A spinning lidar tops the mast of a self-driving van, and this is the seat it is screwed to.

Take the mast's axis as the origin. Below stand two upright aluminium plates, 6 mm thick, tapering from 120 mm wide at the foot to 40 mm at the top, with their inner faces 22 mm to each side of the axis; the seat is fixed to their level top edges. Above lies the 3 mm top of a plastic cowl, and on that the lidar: 0.9 kg, with four M5 threads on a 78 mm circle, two of them on the line that runs through both uprights. Its cable and 16 mm plug go down along the axis. Screws and key come from below. Inside the cowl there is room for a diameter of 110 mm.

Jolts of 5 g put 45 N on the lidar, 50 mm above the seat. It must not tilt, or the distance readings drift. 2,000 a year.

The seat must be stiff and flat and let a plug through. I laser-cut a disc from 6 mm 5052 sheet, the same alloy family and thickness as the uprights, so the weld heats both alike.

It is 100 mm in diameter. That leaves 5 mm to the cowl all round, and 8 mm of metal outside the screw holes. The four 5.5 mm holes are drilled on the 78 mm circle. The two outside the uprights put their screw heads nearly 7 mm clear of them, and the other two lie midway between the planes of the uprights, with nearly 18 mm from head to plate, so a key reaches all four from below.

A 26 mm hole in the middle passes the 16 mm plug and stays between the uprights. The jolt's moment is only 45 N x 50 mm = 2.3 Nm, so stiffness sets the thickness here, not strength.

The part in build123d (millimetres):

```python
"""Mast head."""

import math
from build123d import *

def sin(degrees):
    return math.sin(math.radians(degrees))


def cos(degrees):
    return math.cos(math.radians(degrees))


def polar(radius, degrees, centre=(0, 0)):
    return centre[0] + radius * cos(degrees), centre[1] + radius * sin(degrees)


def pitch_circle(diameter, count, start=0, centre=(0, 0)):
    return [polar(diameter / 2, start + 360 * k / count, centre) for k in range(count)]


LEAD_HOLE = 22
MAST_SCREWS = pitch_circle(78, 4)
MAST_PLATE_T = 6
ADD = Mode.ADD
CUT = Mode.SUBTRACT


def disc(diameter, at=(0, 0)):
    return Face(Wire.make_circle(diameter / 2, Plane((*at, 0))))


def prism(sketch, start, end, mode=ADD, plane=Plane.XY, taper=0):
    """Extrudes a sketch between two heights over a plane; with taper it narrows toward the end."""
    face = plane.offset(start) * sketch
    way = plane.z_dir * (end - start)
    if taper:
        add(Solid.extrude_taper(face if face.normal_at().dot(way) > 0 else -face, way, taper), mode=mode)
    else:
        add(Solid.extrude(face, way), mode=mode)


def rounds(diameter, places, start, end, mode=ADD, plane=Plane.XY):
    """Round bosses at several places of a plane."""
    add([Solid.make_cylinder(diameter / 2, abs(end - start), Plane(plane.from_local_coords((*p, min(start, end))), plane.x_dir, plane.z_dir)) for p in places], mode=mode)


def holes(diameter, places, start, end, plane=Plane.XY):
    rounds(diameter, places, start, end, CUT, plane)


def cut_plate(sketch, thickness, *drillings):
    """A flat piece; each drilling is a diameter and its places."""
    with BuildPart() as piece:
        prism(sketch, 0, thickness)
        for diameter, places in drillings:
            holes(diameter, places, 0, thickness)
    return piece.part


result = cut_plate(disc(100), MAST_PLATE_T, (LEAD_HOLE + 4, [(0, 0)]), (5.5, MAST_SCREWS))
```
